- Joins a robot's upper arm tube to its shoulder joint, so that the joint can be separated in the field.
- Datum: the joint's mating face. The joint has an 86 mm pilot bore and a 5 mm dowel, 51 mm off the axis, standing out 5 mm.
- A split V-clamp grips both sides. It needs a lip 123 mm across with a 15° flank, and a 116 mm neck ending 7.5 mm from the face. The clamp is 146 mm across, under a rubber cover ring.
- The tube starts 33.5 mm from the face: 110 mm outside, 105 inside, with an inner rib 6 mm wide and 2 high, in line with the dowel.
- Bending moment 275 N m, reversing.
- Wires pass through the middle.
- 4,000 a year.

The moment has to get from a wide clamp into a narrower tube without a weak step. I turn the ring from 6061 tube, since nearly every face is round and the pilot must run true to the bonded lap.

The pilot is 85.9 mm across and 3 mm long. Behind the neck, whose root has a 1 mm radius because the load reverses there, a 148 mm collar shuts in the clamp's cover. The outside then tapers to the tube's 110 mm.

A lap 104.6 mm across and 20 mm long goes into the tube, with 0.2 mm a side for adhesive. The shear in the bond is about 275,000 / (π x 52.3² x 20) = 1.6 MPa, low for a structural adhesive. A 6.4 mm slot through the lap fits over the tube's rib, so dowel and tube can only line up one way. The 80 mm bore leaves the wires ample room.

CAD program (build123d, mm):

```python
"""Shoulder end ring."""

import math
from dataclasses import dataclass
from build123d import *

WRIST_STEP = 119.9
EDGE, LEAD = 0.3, 0.5  # broken edges, lead-in chamfers
PILOT_PLAY = 0.02
CABLE_TUBE_WALL = 2
TUBE_BEARING_WIDE = 4
NECK, LIP_HIGH, LIP_ROOT, FLANK = 7.5, 3.5, 4.5, math.tan(math.radians(15))  # neck and lip of a clamped connection
NECK_ROOT, PORT_WALL = 1, 8  # the radius at the foot of a neck, and the cast end wall that carries the neck
SPIGOT = 3
SPIGOT_PLAY = 0.05
DOWEL = 5
DOWEL_DEEP = 6
CLAMP_DRAW = 1  # it takes up 0.54 of width; each flank is gauged over balls to 0.05 either way, so the four stray 0.2 together
SOCKET_R = 37.5
SOCKET_LONG = 11
SOCKET_SCREWS = 6
WRIST_BORE_R = 22.5
WRIST_THREAD = 10
FLANGE_WEB = 11
KEY_PIN = 3
KEY_PIN_DEEP = 4.5
KEY_SLOT_DEEP = 6
WEAR_COLLAR = 1.5
SEAL_WIDE = 4
BEARING_WIDE = 7
PLATE_THICK = 14
PLATE_PILOT = 1.5
PLATE_FLOOR = 9
SHIM = 1
STAR_THICK = 2
POST_LOW = 12
RING_HIGH = 4.5
PLUGS = {"J1": (-15, 0), "J2": (21, -7), "J3": (0, -13), "J4": (22.5, -16), "J5": (21, 4.5), "J6": (20, 17)}  # on the smallest drive board
LARGE_PLUGS = {**PLUGS, "J6": (22, -24)}


@dataclass(eq=False)
class Coupling:
    """A connection that a split V-clamp draws together."""
    neck_r: float
    pilot_r: float
    dowel_r: float

    def __post_init__(self):
        self.lip_r = self.neck_r + LIP_HIGH
        self.screw_r = self.lip_r + CLAMP_DRAW + 5
        self.clamp_r = self.screw_r + 5.5


LARGE = Coupling(58, 43, 51)


@dataclass(eq=False)
class JointSize:
    """A joint module. Its z runs from the output to the cap, its x out of the side port."""
    name: str
    r: float  # barrel
    wall: float
    boss_r: float  # side port
    blend: float
    out: float  # output's mating face
    port: float  # side port's mating face
    rim: float  # cap seam, on the axis
    slant: float
    top: float  # of the cap
    coupling: Coupling | None
    gear: int  # strain wave size
    gear_torque: tuple  # the mean and the repeated peak that it bears
    gear_r: float
    pitch_r: float
    spline_r: float
    spline_wide: float
    roller_wide: float
    brim: float
    screw: int
    outer_circle_r: float
    inner_circle_r: float
    flange_thick: float
    flange_screw: int
    gear_grams: int
    stator_r: float
    stack: float
    winding: float
    gap_r: float
    slots: tuple  # and poles
    rotor_bore_r: float
    hub_r: float | None  # bore of the larger rotors' aluminium hub
    motor_grams: tuple
    motor_torque: float
    journal_r: float
    nose_r: float
    shaft_bore_r: float
    seal_r: float
    nose_seal: tuple  # shaft radius, seat radius, width
    tube_r: float
    tube_end_r: float
    shim_r: float
    clutch_spring: tuple  # thickness, fitted height, newtons, free height
    bearing_spring: tuple  # thickness, fitted height, newtons
    circlip: tuple  # thickness, groove diameter
    pin_r: float
    post_r: float
    post_high: int
    bridge_y: float | None  # of the heat bridge
    spread: float  # of the board's layout
    amps: int  # in a motor phase at rated torque
    rated: int
    peak: int
    speed: int

    def __post_init__(self):
        self.bore_r = self.r - self.wall
        self.skirt = -self.out + (NECK if self.coupling else 0)
        self.mouth = self.skirt + WEAR_COLLAR
        self.boss_face = self.port - (NECK if self.coupling else SOCKET_LONG)
        self.boss_inside = self.boss_face - (PORT_WALL if self.coupling else self.wall)
        self.port_bore_r = self.coupling.pilot_r if self.coupling else SOCKET_R
        self.spline_z = -self.out + self.flange_thick
        self.head_z = self.spline_z - self.screw - 3
        self.roller_z = self.spline_z + self.spline_wide
        self.seat = self.roller_z + self.roller_wide + self.brim
        self.web = 2 * self.screw
        self.gear_screw = round(self.roller_wide + self.brim + self.web)
        self.bearing_r = self.journal_r + 6
        self.front_bearing = self.seat + SEAL_WIDE + 1
        self.hub_top = self.front_bearing + BEARING_WIDE
        self.stack_z = max(self.hub_top + 4.5, self.seat + self.web + self.winding + 1.5)
        self.plate_z = self.stack_z + self.stack + self.winding + PLATE_PILOT + 1
        self.rear_bearing = self.plate_z - PLATE_PILOT
        self.plate_screw_r = self.stator_r + 4.5
        self.brake_z = self.plate_z + PLATE_FLOOR
        self.circlip_z = self.brake_z + 2 * SHIM + STAR_THICK + self.clutch_spring[1]
        self.plate_top = self.plate_z + PLATE_THICK
        self.shaft_end = self.plate_top + 6
        self.nose_z = self.spline_z + 1
        self.nose_pocket = self.spline_z - self.nose_seal[2]
        self.nose_tip = self.nose_pocket + 0.5
        self.nose_shoulder = self.roller_z + 5
        self.board_z = self.plate_top + POST_LOW
        self.tube_end = self.shaft_end + RING_HIGH
        self.tube_bore_r = self.tube_r - CABLE_TUBE_WALL
        self.tube_bearing_r = self.shaft_bore_r + 1
        self.tube_bearing = self.shaft_end - TUBE_BEARING_WIDE
        self.tube_start = self.spline_z - FLANGE_WEB + 1.5
        self.plate_r = self.post_r + 5
        self.board_r = self.post_r + 4.5
        self.board_flat, self.board_ear = math.ceil(27 * self.spread), round(12 * self.spread)
        self.plugs = {ref: (x * self.spread, y * self.spread) for ref, (x, y) in (LARGE_PLUGS if self.bridge_y else PLUGS).items()}
        self.brake_side = -1 if self.bridge_y else 1
        self.post_top = self.plate_top + self.post_high


SIZE_2 = JointSize("Size 2", r=45, wall=3.5, boss_r=44, blend=9, out=54.5, port=WRIST_STEP - 54.5, rim=35, slant=17, top=69, coupling=None,
                   gear=17, gear_torque=(51, 70), gear_r=40, pitch_r=21.6, spline_r=30, spline_wide=7.5, roller_wide=16, brim=3,
                   screw=3, outer_circle_r=37, inner_circle_r=27, flange_thick=5, flange_screw=20, gear_grams=570,
                   stator_r=30, stack=10, winding=4.5, gap_r=21.5, slots=(18, 20), rotor_bore_r=16.5, hub_r=None, motor_grams=(95, 45, 54), motor_torque=0.5,
                   journal_r=10, nose_r=8.5, shaft_bore_r=6.5, seal_r=14, nose_seal=(7.5, 10.5, 3), tube_r=6, tube_end_r=5,
                   shim_r=12, clutch_spring=(0.45, 0.75, 220, 1.15), bearing_spring=(0.4, 1.6, 50), circlip=(1, 16.2),
                   pin_r=24, post_r=33, post_high=35, bridge_y=None, spread=1, amps=3, rated=35, peak=56, speed=180)
UPPER_TUBE_R = 55
TUBE_WALL = 2.5
TUBE_LAP, TUBE_BOND, RING_WALL = 20, 0.2, 3  # bonded end rings; they cure in a jig that holds their pilots and pin holes true within 0.05
TUBE_RIB = 6
SHOULDER_FLARE = 26
UP, DOWN = (Align.CENTER, Align.CENTER, Align.MIN), (Align.CENTER, Align.CENTER, Align.MAX)
SIDEWAYS = Rot(0, 90, 0)


def chamfered(corners):
    """A closed outline of (r, z); a third number chamfers that corner."""
    points = []
    for before, corner, after in zip(corners[-1:] + corners[:-1], corners, corners[1:] + corners[:1]):
        if len(corner) == 2:
            points.append(corner)
            continue
        for other in before, after:
            share = corner[2] / math.dist(corner[:2], other[:2])
            points.append((corner[0] + share * (other[0] - corner[0]), corner[1] + share * (other[1] - corner[1])))
    return points


def section(corners, place=Location()):
    """The half section of a round piece, ready to revolve about the z of its place."""
    with BuildSketch(Plane.XZ) as sketch:
        with BuildLine():
            Polyline(chamfered(corners), close=True)
        make_face()
    return place * sketch.sketch


def radial_places(radius, z):
    """The screws of a wrist connection, each with its z outward."""
    return [Rot(0, 0, 360 * (k + 0.5) / SOCKET_SCREWS) * Pos(radius, 0, z) * SIDEWAYS for k in range(SOCKET_SCREWS)]


def key_place(face=0):
    """The floor of the key pin's hole in a wrist spigot, with z outward."""
    return Pos(SOCKET_R - KEY_PIN_DEEP, 0, face - KEY_SLOT_DEEP / 2) * SIDEWAYS


def lip(c, face=0):
    """From a clamped connection's mating face over its lip to the end of its neck."""
    return [(c.lip_r, face, EDGE), (c.lip_r, face + LIP_ROOT - LIP_HIGH * FLANK), (c.neck_r, face + LIP_ROOT), (c.neck_r, face + NECK)]


def neck_root(piece, c, place=Location()):
    """The edge where a clamped connection's neck meets the shoulder behind it."""
    return piece.edges().sort_by_distance((place * Pos(0, c.neck_r, NECK)).position)[0]


def spigot(c, face=0):
    """The pilot that stands out of a clamped connection's male side."""
    return [(c.pilot_r - RING_WALL, face - SPIGOT, EDGE), (c.pilot_r - SPIGOT_PLAY, face - SPIGOT, LEAD), (c.pilot_r - SPIGOT_PLAY, face)]


def wrist_spigot(face=0):
    end = face - SOCKET_LONG + LEAD
    return [(WRIST_BORE_R, end, LEAD), (SOCKET_R - PILOT_PLAY, end, LEAD), (SOCKET_R - PILOT_PLAY, face)]


def end_ring_profile(c, tube_r, flare):
    """A tube's end ring: the male side of a connection, a flare to the tube and a bonded lap inside it."""
    lap_r = tube_r - TUBE_WALL - TUBE_BOND
    if c:
        start, collar_r, face = [*spigot(c), *lip(c)], c.clamp_r + 1, NECK
    else:
        start, collar_r, face = wrist_spigot(), SIZE_2.boss_r, 0
    bore_r, end = start[0][0], face + flare
    return [*start, (collar_r, face, EDGE), (collar_r, face + flare / 4), (tube_r, end - 1), (tube_r, end), (lap_r, end), (lap_r, end + TUBE_LAP, 1),
            (lap_r - RING_WALL, end + TUBE_LAP, EDGE), (lap_r - RING_WALL, face + 4, 2), (bore_r, face + 4, LEAD)]


SHOULDER_RING = (LARGE, UPPER_TUBE_R, SHOULDER_FLARE)


def lap_end(c, flare):
    return (NECK if c else 0) + flare + TUBE_LAP


def make_end_ring(c, tube_r, flare):
    with BuildPart() as ring:
        revolve(section(end_ring_profile(c, tube_r, flare), Rot(0, 0, 180)), Axis.Z)
        with Locations((tube_r - TUBE_WALL - RING_WALL / 2, 0, lap_end(c, flare))):
            Box(2 * RING_WALL, TUBE_RIB + 2 * TUBE_BOND, TUBE_LAP, align=DOWN, mode=Mode.SUBTRACT)
        if c:
            fillet(neck_root(ring, c), NECK_ROOT)
            with Locations((c.dowel_r, 0, 0)):
                Cylinder(DOWEL / 2, DOWEL_DEEP, align=UP, mode=Mode.SUBTRACT)
        else:
            with Locations(radial_places(SOCKET_R, -SOCKET_LONG / 2)):
                Cylinder(2, WRIST_THREAD, align=DOWN, mode=Mode.SUBTRACT)
            with Locations(key_place()):
                Cylinder(KEY_PIN / 2, KEY_PIN_DEEP, align=UP, mode=Mode.SUBTRACT)
    return ring.part


result = make_end_ring(*SHOULDER_RING)
```
